In each finger of a prosthetic hand, a link that bends the fingertip hangs on this pin at the knuckle. The knuckle's lug is 12 mm wide with a 3 mm hole right through, and a 4.3 mm slot in its middle holds the link, 4 mm wide, with a 3 mm eye. The link swings about 90° each time the finger closes. It pushes with about 150 N at full grip and about 500 N in a fall. Nothing wider than 4 mm may stand out at the sides, and a clinic must be able to take the pin out with hand tools to change the link. Sweat and rain reach it. Four a hand makes 1,000 a year.

The pin must slide out again, so it isn't pressed in. It is 2.95 mm thick, 0.05 mm under the holes, and an M1.6 thread runs right through it. A short screw with a 4 mm head closes each end; undo one, and the pin pushes out.

It is 12.1 mm long, 0.1 mm more than the lug. The screw heads therefore tighten against the pin and not against the lug, which would be squeezed onto the link.

The threaded hole leaves a section of π/4 × (2.95² − 1.6²) = 4.8 mm². The link loads two such sections, so a fall gives 500 / (2 × 4.8) = 52 MPa in shear, which is low for stainless 303. Bending is harder on it. Each half of the load, 250 N, acts 1 mm from the pin's middle in the link and 4.075 mm from it in the lug, so the moment is 250 × 3.075 = 769 N mm. The section modulus is π/32 × (2.95⁴ − 1.6⁴) / 2.95 = 2.3 mm³, which gives about 330 MPa. Annealed 303 yields at about 240 MPa, and a bent pin would no longer slide out. The pin must therefore be turned from cold-drawn 303 bar with a yield strength of at least 400 MPa. That steel resists sweat well enough and cuts freely, which helps with a small thread through the full length. The ends are chamfered to find the link's eye.

The part in CadQuery (millimetres):

```python
"""Lug pin."""

import cadquery as cq

CASE_W = 12
PIN_D = 3
LUG_PIN_L = CASE_W + 0.1
RUN = 0.05


def pin_section(d, length, bore):
    r, end = (d - RUN) / 2, length / 2
    return [(bore / 2, end), (r - 0.2, end), (r, end - 0.3), (r, 0.3 - end), (r - 0.2, -end), (bore / 2, -end)]


corners = pin_section(PIN_D, LUG_PIN_L, 1.6)

result = cq.Workplane("XZ").polyline(corners).close().revolve(360, (0, 0, 0), (0, 1, 0))
```
